- Small wing on each end of a helicopter's flybar. Tilting it makes the flybar fly to a new plane, which steers the main rotor.
- It mounts on 1.6 mm spring wire whose last 9 mm is threaded M1.6 x 0.35. The wire ends 90 mm from the mast.
- Inboard of it is a brass weight, 6 mm across, fixed on the wire by a set screw with its outer face 82 mm from the mast.
- Turns at up to 1,600 rpm and pitches up to 15 degrees each way. Its lift should hardly twist the wire.
- It must keep its angle on the wire, and come off by hand after a crash.
- Hits floors and furniture, so it should bend before it breaks.
- 8,000 a year, two per helicopter.

Unfilled PA6 bends in a knock, so the paddle is a solid moulding in that. It spans 44 mm, with a chord of 29 mm at the root and 24 mm at the tip.

The wire lies 7 mm behind the leading edge, 24% of the root chord. Lift acts near the quarter chord, so it has almost no lever on the wire. The section is also thickest there, 3.8 mm at the root, which leaves about 1 mm of nylon each side of the thread.

The thread is tapped 9 mm deep, and 8 mm of wire engages before the root meets the brass weight. The weight is slid up and its set screw tightened with the paddle about 20 degrees short of its angle. Turned the rest of the way against the weight, the paddle moves in by 0.02 mm, which squeezes its nylon root, and locks at its angle like a nut. At about 3.5 g and 102 mm out it pulls 10 N at 1,600 rpm, little for that length of thread.

The mould parts on the chord plane, and the trailing edge is left 0.8 mm thick so that it fills. The hole is drilled and tapped in a jig.

CAD program (FreeCAD, mm):

```python
"""Paddle. Span along x, leading edge toward -y. The origin is on the wire's axis at the root, 82 mm from the mast."""

import FreeCAD as App
import Part
from FreeCAD import Vector

FLYBAR_D = 1.6
FLYBAR_L = 180
PADDLE_R = 82
PADDLE_SPAN = 44


def section(x, nose, chord, thick):
    """The paddle's profile, with one smooth curve round the nose."""
    tail = nose + chord
    start = Vector(x, nose, 0)
    crest = Vector(x, nose + 0.27 * chord, thick / 2)
    end = Vector(x, tail, 0.4)

    # poles of the cubic through the three points, with knots at chord length
    a = (crest - start).Length
    b = (end - crest).Length
    p1 = start + Vector(0, 0, 0.6) * (a / 3)
    p3 = end - Vector(0, 1, -0.08) * (b / 3)
    p2 = (crest * (a + b) ** 2 - p1 * b**2 - p3 * a**2) * (1 / (2 * a * b))

    upper = [p1, p2, p3, end]
    lower = [Vector(p.x, p.y, -p.z) for p in reversed(upper)]
    curve = Part.BSplineCurve()
    curve.buildFromPolesMultsKnots(lower + upper, [4, 1, 2, 1, 4], [-a - b, -a, 0, a, a + b], False, 3)
    return Part.Wire([curve.toShape(), Part.makeLine(upper[-1], lower[0])])


PADDLE_SEAT = FLYBAR_L / 2 - PADDLE_R  # M1.6: the paddle screws on, and locks against the weight
THREAD_L, PADDLE_DRILL = PADDLE_SEAT + 1, (1.25, PADDLE_SEAT + 2.5)

sections = [
    section(x, nose, chord, thick)
    for x, nose, chord, thick in ((0, -7, 29, 3.8), (PADDLE_SPAN - 5, -6.5, 28, 3), (PADDLE_SPAN, -3, 24, 2))
]
paddle = Part.makeLoft(sections, True, True)

for d, depth in [(FLYBAR_D, THREAD_L), PADDLE_DRILL]:
    paddle = paddle.cut(Part.makeCylinder(d / 2, depth, Vector(0, 0, 0), Vector(1, 0, 0)))

result = paddle
Part.show(result)
```
